At the tail of a robot joint's motor shaft, this hub carries the optical disc that measures the motor's angle. It also holds a small bearing that steadies a tube inside the shaft.
- Datum: the face of a circlip on the shaft, against which the hub rests.
- Shaft tail: ground to Ø19.98, ending 4.5 mm above the datum.
- Disc: glass, Ø44 × 1 mm, 24 mm bore, underside 5.3 mm above the datum.
- Bearing: 15 × 21 × 4 mm, from 4.8 to 8.8 mm above the datum. Its inner ring turns with the slow tube.
- A magnet holder turns with the tube. It rests on the bearing's inner ring and elsewhere starts 9.3 mm up; the hub must not touch it.
- Speed 3,030 rpm. The disc must run true and its angle on the shaft must not shift.
- Yearly need: 9,000.

Running true decides the fits. The hub is turned and bored from 6061-T6 bar, then parted off. Its 20.00 mm bore has 0.02 mm of play on the ground tail, so it sits at most 0.01 mm off centre.

The disc is bonded on a Ø23.96 pilot and lies on the shoulder of the Ø30 body, 5.3 mm up and 3 mm wide. Its 24 mm bore has 0.04 mm of play there, which can put it another 0.02 mm off centre, 0.03 mm in all. So the pilot alone doesn't make it run true: with the hub fixed on the shaft, the shaft is turned and the disc's track centred before the bond sets. The bearing is bonded in a Ø21.02 seat inside that pilot, 4 mm deep, which leaves a 1.5 mm wall between the two. The hub ends at 8.8 mm, flush with the bearing and 0.5 mm under the magnet holder.

A single M3 set screw, 2.8 mm above the datum, fixes the angle. The Ø30 body gives it 5 mm of wall, room for all of its 4 mm length, before it meets the shaft.

CAD program (CadQuery, mm):

```python
"""Large encoder hub. Z is the shaft's axis; the circlip's face, from which the brief measures upward, lies at z = 18.7."""

import cadquery as cq


class Large:
    """The module of base, shoulder and elbow."""

    tube_seat_d = 21
    tail_d = 20
    stack, turns = (-11, 7), 4.5
    hub_d = 30
    spring_h, clip_t = 1, 1.2  # the brake spring as fitted, under a DIN 471 circlip


PLAY = 0.04
CLOSE_FIT = 0.02
WASHER_T, STAR_T, HUB_H, DISC_Z, DISC_T, TUBE_BEARING_W = 1, 2, 5, 11.5, 1, 4  # brake and encoder stack
READER_H = 3
READER_GAP = 1
MAGNET_HUB_H = 4.5
MAGNET_T = 3
MAGNET_GAP = 3
PLATE_T, SPACER_L = 3, 6

s = Large  # the heights that follow, from the output end to the cap
s.brake = s.stack[1] + s.turns + 1
s.clip = s.brake + 2 * WASHER_T + STAR_T + s.spring_h
s.hub = s.clip + s.clip_t
s.disc = s.brake + DISC_Z
s.plate = s.disc + DISC_T + READER_GAP + READER_H
s.board = s.plate + PLATE_T + SPACER_L
s.magnet = s.board - MAGNET_GAP - MAGNET_T - MAGNET_HUB_H
s.steady = s.magnet - TUBE_BEARING_W


def hub_profile(s):
    """Slides onto the shaft's ground tail as far as the circlip. The encoder disc is bonded on its pilot, the wire tube's thin bearing in it."""
    r, bore, pilot, seat, top = s.hub_d / 2, s.tail_d / 2, (s.tail_d + 4 - PLAY) / 2, (s.tube_seat_d + CLOSE_FIT) / 2, s.magnet
    return [(r, s.hub), (r, s.disc), (pilot, s.disc), (pilot, top - 0.3), (pilot - 0.3, top),
            (seat + 0.3, top), (seat, top - 0.3), (seat, s.steady), (bore, s.steady), (bore, s.hub)]


profile = hub_profile(Large)

# set screw thread
hole = (
    cq.Workplane("YZ", origin=(s.hub_d / 2, 0, s.disc - HUB_H / 2))
    .circle(3 / 2)
    .extrude(-((s.hub_d - s.tail_d) / 2 + 1.7))
)

piece = (
    cq.Workplane("XZ")
    .polyline(profile)
    .close()
    .revolve(360, (0, 0, 0), (0, 1, 0))
    .cut(hole)
)

result = piece
```
